Please design the seal between a stoneware lid and the rim of a glass storage jar. Neither face is ground, so expect both to be slightly uneven.

Under the lid is a flat seat, and from its middle a skirt of 77.5 mm diameter goes down into the jar. The skirt is straight for the first 4 mm. The jar's rim is flat from 83 to 96 mm diameter. Shut, seat and rim are 3.2 mm apart; while the latch snaps over, the gap drops briefly to 2.7 mm. The clamp gives about 195 N in all, and that has to make the jar watertight upside down.

The seal must hold itself on the lid, come off by hand for washing, and stay within the 100 mm rim. It touches food, and sees -18 °C in the freezer and 70 °C in the dishwasher. Volume: 200,000 a year.

With only 195 N and uneven faces, the contact has to be narrow. I put a V-shaped rib of 85 mm diameter under a 2 mm web, 4 mm thick in all. In the 3.2 mm gap it is squeezed by 0.8 mm, or 20%, and touches over a band about 1.7 mm wide. That gives 195 N / 450 mm² = 0.4 MPa. The rib is 3.5 mm wide at its root and only 2 mm high, so it stays upright, and the thin web leaves room beside it for the rubber to bulge.

The material is food-grade silicone, about 30 Shore A, which suits both the freezer and the dishwasher. The 75.5 mm bore stretches 2.6% onto the skirt and grips by that alone. The outer edge is 2.7 mm thick, tapered and free, so a finger can peel it off.

It is compression moulded. The back is flat and the mould parts there, which keeps flash off the rib.

The model, in FreeCAD:

```python
"""Gasket."""

import math

import FreeCAD as App
import Part
from FreeCAD import Vector

SMALL_R = 0.4
GASKET_D, GASKET_FOOT_D, GASKET_EDGE_H = 96.5, 94, 2.7
GASKET_BORE = 75.5
GASKET_WEB = 2
GASKET_T = 4
SEAL_D, SEAL_W, SEAL_TIP_W = 85, 3.5, 0.5  # the rib is wider than high, so it stays upright when squeezed


def section(*corners):
    """A half section from its corners: diameter and height. All corners below the top are rounded."""
    points = [Vector(d / 2, 0, z) for d, z in corners]
    edges = []
    start = points[0]
    # only the first and the last corner are at the top
    for before, corner, after in zip(points, points[1:], points[2:]):
        to_before = (before - corner).normalize()
        to_after = (after - corner).normalize()
        inward = (to_before + to_after).normalize()
        half_angle = to_before.getAngle(to_after) / 2
        setback = SMALL_R / math.tan(half_angle)
        arc_start = corner + to_before * setback
        arc_middle = corner + inward * (SMALL_R / math.sin(half_angle) - SMALL_R)
        arc_end = corner + to_after * setback
        edges.append(Part.LineSegment(start, arc_start).toShape())
        edges.append(Part.Arc(arc_start, arc_middle, arc_end).toShape())
        start = arc_end
    edges.append(Part.LineSegment(start, points[-1]).toShape())
    edges.append(Part.LineSegment(points[-1], points[0]).toShape())
    return Part.Face(Part.Wire(edges))


gasket = section(
    (GASKET_BORE, 0), (GASKET_BORE, -GASKET_WEB),  # bore
    (SEAL_D - SEAL_W, -GASKET_WEB), (SEAL_D - SEAL_TIP_W, -GASKET_T),  # sealing rib
    (SEAL_D + SEAL_TIP_W, -GASKET_T), (SEAL_D + SEAL_W, -GASKET_WEB),
    (GASKET_FOOT_D, -GASKET_EDGE_H), (GASKET_D, 0),  # tapered edge
).revolve(Vector(0, 0, 0), Vector(0, 0, 1), 360)

result = gasket
Part.show(result)
```
